- Job: top cover of a server tray's fan section. It ties the two side walls together and carries two conductive gaskets that touch the host's frame.
- Datum: tray floor, middle of the fan-end face; depth runs inward.
- Side walls: 427.6 mm apart. Their inward flanges have top faces 285.8 mm up, with 2.5 mm holes at 208.5 mm either side, depths 9, 68 and 108 mm.
- Fan cage roof below: top face 265 mm up. Its upturned flanges have outer faces at depths 1.2 and 117.8 mm, with 2.5 mm holes 276 mm up at 0, ±92 and ±183 mm.
- Gaskets: 388 x 10 mm, 4 mm high, centred at depths 24 and 85 mm, standing 2 mm proud.
- Host frame: 288 mm up. Only the gaskets may pass 287 mm; nothing may stand out from the fan-end face.
- Load: holds the walls square while the tray is carried.
- 3,000 a year.

The host frame leaves 1 mm over the metal, so this is a flat cover with nothing standing on it. I use 1.2 mm galvanised steel, turret-punched and bent: it conducts to the gaskets, and 3,000 a year does not call for a die.

The sheet is 427 mm long, 0.3 mm short of each wall. Two flanges turn down 22 mm, outside the roof's flanges, and reach the roof's top face. Cover and roof then make a closed box across the tray, far stiffer against racking than a flat sheet. The inside can't be reached once it is shut, so the rivets are blind, and every rivet hole is countersunk to keep the heads flush.

A 4 mm gasket must stand only 2 mm proud, so each lies in a bead pressed 2 mm down. The bead floor is 396 x 14 mm, which leaves 4 mm at each end and 2 mm along each side for placing the strip. The beads also stiffen the sheet along its length.

The part in CadQuery (millimetres):

```python
"""Bridge."""

import cadquery as cq

SIDES = (1, -1)
T = 1.2                                     # sheet, and its inside bend radius
HALF = 215
HEIGHT = 287
INSIDE = HALF - T
CAGE = 119                                  # depth of the fan cage
SILL = 11.5
ROW = 84.5
ROOF = SILL + 3 * ROW
BEAM_RIVETS, BEAM_RIVET_Z = (-183, -92, 0, 92, 183), 276
TOP_RIVETS, TOP_RIVET_X = (-108, -68, -9), 208.5
BEADS, BEAD_DEPTH = (-85, -24), 2
CSK = {"diameter": 2.5, "cskDiameter": 4.1, "cskAngle": 90, "depth": T}


def emboss(length, width, height, radius):
    """A bead's punch, standing on z = 0, with its sides flaring at 45 degrees."""
    return (
        cq.Workplane("XY")
        .box(length + 2 * height, width + 2 * height, height + T, centered=(True, True, False))
        .edges("|Z").fillet(radius + height)
        .faces("<Z").edges().chamfer(height)
    )


# The bent sheet, open below and at both ends
length = 2 * (INSIDE - 0.3)
inner = (
    cq.Workplane("XY", origin=(0, -CAGE + T, ROOF))
    .box(length, CAGE - 2 * T, HEIGHT - T - ROOF, centered=(True, False, False))
    .edges("|X and >Z").fillet(T)
)
bridge = (
    cq.Workplane("XY", origin=(0, -CAGE, ROOF))
    .box(length, CAGE, HEIGHT - ROOF, centered=(True, False, False))
    .edges("|X and >Z").fillet(2 * T)
    .cut(inner)
)

# Beads, pressed down into the top
punch = emboss(396, 14, BEAD_DEPTH, 3)
for y in BEADS:
    bridge = (
        bridge
        .union(punch.translate((0, y, HEIGHT - BEAD_DEPTH - T)))
        .cut(punch.translate((0, y, HEIGHT - BEAD_DEPTH)))
    )

# Holes through both flanges, and countersunk rivet holes in the top and the flanges
result = (
    bridge
    .copyWorkplane(cq.Workplane("XZ", origin=(0, -CAGE, 0)))
    .pushPoints([(s * TOP_RIVET_X, BEAM_RIVET_Z) for s in SIDES])
    .hole(4)
    .copyWorkplane(cq.Workplane("XY", origin=(0, 0, HEIGHT)))
    .pushPoints([(s * TOP_RIVET_X, y) for s in SIDES for y in TOP_RIVETS])
    .cskHole(**CSK)
    .copyWorkplane(cq.Workplane("XZ", origin=(0, -CAGE, 0)))
    .pushPoints([(x, BEAM_RIVET_Z) for x in BEAM_RIVETS])
    .cskHole(**CSK)
    .copyWorkplane(cq.Workplane("ZX"))
    .pushPoints([(BEAM_RIVET_Z, x) for x in BEAM_RIVETS])
    .cskHole(**CSK)
)
```
